A hydraulic pressure filter of 17 kg hangs beside one leg of a power pack, and this piece, one per pack and 30 a year, carries it. From the leg's face, 100 mm wide with corners rounded by 10 mm, the filter's head reaches from 15 to 135 mm out, and its top has two M12 threads 45 and 105 mm out, in line with the leg's centre. Hoses leave the head on both sides, the bolts go in from above, and with oil the load is about 200 N, shaken by the hammer nearby.

A flat shelf welded to the leg by one edge does the job: 135 × 80 mm, laser cut from 10 mm S355. It ends flush with the filter's head, and at 80 mm it takes up just the flat of the leg's face, between the rounded corners.

The filter's weight acts 75 mm out, so the root carries 200 × 75 = 15,000 N·mm. Over a modulus of 80 × 10² / 6 = 1,333 mm³ that is 11 MPa. Shaking at several times the weight still leaves it far from yield, so no gusset is needed, and the space below stays free for the head.

Two plain holes of 13.5 mm take the M12 bolts from above. Both lie on the centre line, where the filter has its threads.

The model, in build123d:

```python
"""Filter bracket."""

import math
from functools import cache
from build123d import *

SIDES = (-1, 1)
Z = Vector(0, 0, 1)
POINT = math.tan(math.radians(31))  # rise of a drill's cone


def outline(nodes):
    """A face, anticlockwise round corners (x, y), rounded corners (x, y, r) and eyes."""
    spots, radii = [Vector(n[0], n[1]) for n in nodes], [n[2] if len(n) == 4 else 0 for n in nodes]
    runs = []
    for k, a in enumerate(spots):
        b, ra, rb = spots[(k + 1) % len(nodes)], radii[k], radii[(k + 1) % len(nodes)]
        way = (b - a).normalized().rotate(Axis.Z, math.degrees(math.asin((ra - rb) / (b - a).length)))
        runs.append([a + way.cross(Z) * ra, b + way.cross(Z) * rb, way])
    edges = []
    for k, node in enumerate(nodes):
        before, after = runs[k - 1], runs[k]
        if len(node) == 3:
            back = node[2] * math.tan(math.radians(before[2].get_angle(after[2])) / 2)
            before[1], after[0] = before[1] - before[2] * back, after[0] + after[2] * back
        if len(node) > 2:
            edges.append(Edge.make_tangent_arc(before[1], before[2], after[0]))
    return Face(Wire(edges + [Edge.make_line(a, b) for a, b, _ in runs]))


def box(x0, x1, y0, y1, *r):
    return [(x0, y0, *r), (x1, y0, *r), (x1, y1, *r), (x0, y1, *r)]


def drill_of(hole):
    r, core = hole.d / 2, (hole.d - hole.pitch) / 2
    side = [(r, 0), (r, hole.tap), (core, hole.tap), (core, hole.depth)] if 0 < hole.tap < hole.depth else [(r, 0), (r, hole.depth)]
    half = Face(Wire.make_polygon([(x, 0, z) for x, z in [(0, 0), *side, (0, hole.depth + side[-1][0] * POINT)]]))
    return Plane(origin=hole.at, z_dir=hole.along).location * Solid.revolve(half, 360, Axis.Z)


def plate(nodes, t, holes=(), windows=(), drilled=()):
    with BuildPart() as piece:
        with BuildSketch():
            add(outline(nodes))
            for centre, d in holes:
                with Locations(centre):
                    Circle(d / 2, mode=Mode.SUBTRACT)
            for window in windows:
                add(outline(window), mode=Mode.SUBTRACT)
        extrude(amount=t, dir=Z)
        for hole in drilled:
            add(drill_of(hole), mode=Mode.SUBTRACT)
    return piece.part


FILTER_BOLTS = [(-75 + s * 30, 0) for s in SIDES]


@cache
def make_filter_bracket():
    return plate(box(-135, 0, -40, 40), 10, [(spot, 13.5) for spot in FILTER_BOLTS])


result = make_filter_bracket()
```
